- Job: the structural tube between a gripper's finger carrier and its arm adapter; it also covers two circuit boards.
- Datum: the carrier's shoulder, height 0, on the gripper axis.
- Carrier: 70 mm across, with a 50.95 mm spigot 3 mm high. M3 threads in the shoulder at radius 28 mm, at 30°, 150° and 270°.
- Adapter: disc face at 59 mm, plug 62.95 mm across and 14 mm long. Radial M3 threads at 54.3 mm, at 90°, 210° and 330°. A 2 mm pin at radius 33.25 mm, 150°, reaches 4 mm down from the disc.
- Boards: 60 mm across, lowered in from above with their sockets on, whose corners reach 30.9 mm from the axis.
- Sockets face 150°. Their openings are centred at 33 mm height and 9 mm to either side, the network's toward 240° and the supply's toward 60°. The supply plug needs an opening of 15 × 14.6 mm; the network side takes a sleeve of 16.6 × 16.2 mm with 2.5 mm corners.
- Load: 12 N m of bending. Dry indoor use.
- Outside diameter at most 80 mm.
- 50 a year.

Both ends need true fits on one axis, so I turn the tube from 6061 in one piece and mill the two windows.

The bore is 63 mm, which lets the boards pass with 1.5 mm all round, and the corners of the network socket with 0.6 mm. The outside is 70 mm, flush with the carrier. The 3.5 mm wall is set by the screws, not by the load: 12 N m gives only about 1 MPa in the full ring. An M3 countersink takes 1.9 mm of the wall and leaves 1.6 mm under it.

At the bottom an inward lip, 3.5 mm thick, fits round the spigot and takes the carrier screws from inside. It stands 0.5 mm above the spigot, because the screw heads reach slightly past its edge.

The network window is 16.8 × 16.4 mm, for 0.1 mm of play round the sleeve. A 2.1 mm bar remains between the windows. The pin's hole in the rim is 2.1 mm and 4.5 mm deep, so the pin never bottoms.

The model, in CadQuery:

```python
"""Housing. Z is the gripper axis, and the carrier's shoulder, height 0 in the brief, lies at z = 387."""

import math
import cadquery as cq

FINGER_ANGLES = (90, 210, 330)


def polar(radius, angle):
    return (radius * math.cos(math.radians(angle)), radius * math.sin(math.radians(angle)))


BASE_D, BASE_BORE = 70, 63
CARRIER_TOP = 387
HOUSING_TOP = 446
FLANGE_FACE = 448
SPIGOT_D = 51
LIP_TOP = 390.5
HOUSING_SCREW_RADIUS = 28
POST_ANGLES = (30, 150, 270)
PORT_ANGLE, PORT_OFFSET, PORT_SIZE, PORT_Z, PORT_FACE = 150, 9, (15, 14.6), 420, 25.8
FRAME_WALL = 0.8
FRAME_PLAY = 0.2
SHELL_SEAM = (0.5, 0.3)  # the shell is one piece, and its seam a turned line
RIM_SCREW_Z = 441.3
CLOCK_PIN, CLOCK_AT = (2, 6), polar((BASE_D + BASE_BORE) / 4, PORT_ANGLE)
CLEARANCE = {2: 2.2, 3: 3.4, 6: 6.6}
HEAD_SINK = {2: 4.5, 3: 6.72}


def turn(profile, at=(0, 0, 0)):
    """Revolves a profile of (radius, z) about a vertical axis."""
    return cq.Workplane("XZ", origin=at).polyline(profile).close().revolve(360, (0, 0), (0, 1))


HOUSING_SCREWS = [polar(HOUSING_SCREW_RADIUS, a) for a in POST_ANGLES]
HOUSING_EDGE, PORT_CORNER, FRAME_SEAT = 0.3, 1.7, 2 * FRAME_WALL + FRAME_PLAY
HOUSING_BORE = [(BASE_BORE / 2 + 0.5, HOUSING_TOP), (BASE_BORE / 2, HOUSING_TOP - 0.5), (BASE_BORE / 2, LIP_TOP), (SPIGOT_D / 2, LIP_TOP), (SPIGOT_D / 2, CARRIER_TOP)]


def make_housing():
    outer, c = BASE_D / 2, HOUSING_EDGE
    housing = turn([*HOUSING_BORE, (outer - c, CARRIER_TOP), (outer, CARRIER_TOP + c), (outer, HOUSING_TOP - c), (outer - c, HOUSING_TOP)])

    # Seam line
    seam = (
        cq.Workplane("XY", origin=(0, 0, PORT_Z - SHELL_SEAM[0] / 2))
        .circle(outer + 1)
        .circle(outer - SHELL_SEAM[1])
        .extrude(SHELL_SEAM[0])
    )
    housing = housing.cut(seam)

    # Port windows
    for window in (port_window(PORT_OFFSET, FRAME_SEAT), port_window(-PORT_OFFSET)):
        housing = housing.cut(window)

    # Screw holes in the lip
    lip_holes = (
        cq.Workplane("XY", origin=(0, 0, CARRIER_TOP))
        .pushPoints(HOUSING_SCREWS)
        .circle(CLEARANCE[3] / 2)
        .extrude(LIP_TOP - CARRIER_TOP)
    )
    housing = housing.cut(lip_holes)

    # Countersunk screw holes in the rim
    for a in FINGER_ANGLES:
        mouth = cq.Plane(origin=(*polar(outer, a), RIM_SCREW_Z), xDir=(0, 0, 1), normal=(*polar(1, a), 0))
        housing = (
            housing.copyWorkplane(cq.Workplane(mouth))
            .pushPoints([(0, 0)])
            .cskHole(CLEARANCE[3], HEAD_SINK[3] + 0.4, 90, depth=4)
        )

    # Clocking pin hole, with its drill point
    r = (CLOCK_PIN[0] + 0.1) / 2
    depth = CLOCK_PIN[1] - FLANGE_FACE + HOUSING_TOP + 0.5
    point = r * math.tan(math.radians(20))
    clock_hole = turn([(0, 0.5), (r, 0.5), (r, -depth), (0, -depth - point)], (*CLOCK_AT, HOUSING_TOP))
    return housing.cut(clock_hole)


def port_window(y, grow=0):
    return (
        cq.Workplane("YZ", origin=(PORT_FACE - 1, y, PORT_Z))
        .rect(PORT_SIZE[0] + grow, PORT_SIZE[1] + grow)
        .extrude(BASE_D / 2 - PORT_FACE + 1)
        .edges("|X")
        .fillet(PORT_CORNER + grow / 2)
        .rotate((0, 0, 0), (0, 0, 1), PORT_ANGLE)
    )


result = make_housing()
```
